Please design the tyre for the two main wheels of a farm toy.

The hub has two thin steel rims, each 34 mm across and 0.6 mm thick. Measured from the wheel's middle plane, their inner faces are at 2.2 mm and their outer faces at 2.8 mm on each side. The groove between them keeps its full width down to a radius of 16 mm, and narrows to 0.9 mm at 14.5 mm. The tyre must stay on without glue and go on by hand.

The axle's centre has to stand 27 mm above the floor. The axle's crank passes close by, so keep within 6 mm of the middle plane on each side.

A wheel carries up to 10 N, on floors and in damp sand, and should look like a tractor tyre. Volume: 100,000 a year.

Natural rubber stretches over the rims and grips them, so no glue is needed. The seat is 33.6 mm across, 0.4 mm smaller than the rims. Below it a bead, 4.4 mm wide, fills the groove between them and keeps the tyre from walking off sideways. The bead narrows with the groove toward its inner edge, at a radius of 14.8 mm, which also lets a thumb push it in.

The tyre is 54 mm across, which puts the axle 27 mm up, and 10 mm wide, which leaves 1 mm to the limit on each side. The shoulders are rounded at 3.75 mm.

It is compression moulded, with the parting on the middle plane. The tread is therefore shallow: a rib 0.35 mm high round the middle and three grooves, 0.25 mm deep, on each shoulder. Rubber this soft springs out of them when the mould opens.

CAD program (CadQuery, mm):

```python
"""Tyre. It is stretched over the rims of two hub discs, and its bead lies between them."""

from math import cos, radians, sin
import cadquery as cq

HUB_T = 0.6
TYRE_D = 54
TYRE_W = 10
RIB = 0.35
HUB_D = 34
RIM_H = 2.8
STRETCH = 0.4  # a tyre's seat is so much smaller than its hub


def rounded(corners):
    """A sketch through corners (x, y, radius)."""
    points = [(x, y) for x, y, _ in corners]
    sketch = cq.Sketch().polygon([*points, points[0]])
    for x, y, radius in corners:
        if radius:
            corner = cq.selectors.NearestToPointSelector((x, y, 0))
            sketch = sketch.reset().vertices(corner).fillet(radius)
    return sketch.reset()


def mirrored(half):
    return [*[(x, -y, r) for x, y, r in half], *reversed(half)]


d = TYRE_D
width = TYRE_W

r, rim, bead, w = d / 2, (HUB_D - STRETCH) / 2, RIM_H - HUB_T, width / 2
crown = 0.75 * w
half = [
    (14.8, 0.4, 0.3),
    (15.6, bead, 1),
    (rim, bead, 0),
    (rim, RIM_H + 0.6, 0.5),
    (rim + 1.2, w, 1.2),
    (r - RIB, w, crown),
    (r - RIB, 0.9, 0),
    (r, 0.7, 0.2),
]
ribs = [
    (r - RIB - crown + (crown + 0.15) * cos(radians(a)), w - crown + (crown + 0.15) * sin(radians(a)))
    for a in (25, 50, 75)
]
profile = (
    rounded(mirrored(half))
    .push([*ribs, *[(x, -y) for x, y in ribs]])
    .circle(0.8 / 2, mode="s")
    .reset()
)
tyre = cq.Workplane("XZ").placeSketch(profile).revolve(360, (0, 0, 0), (0, 1, 0))

result = tyre
```
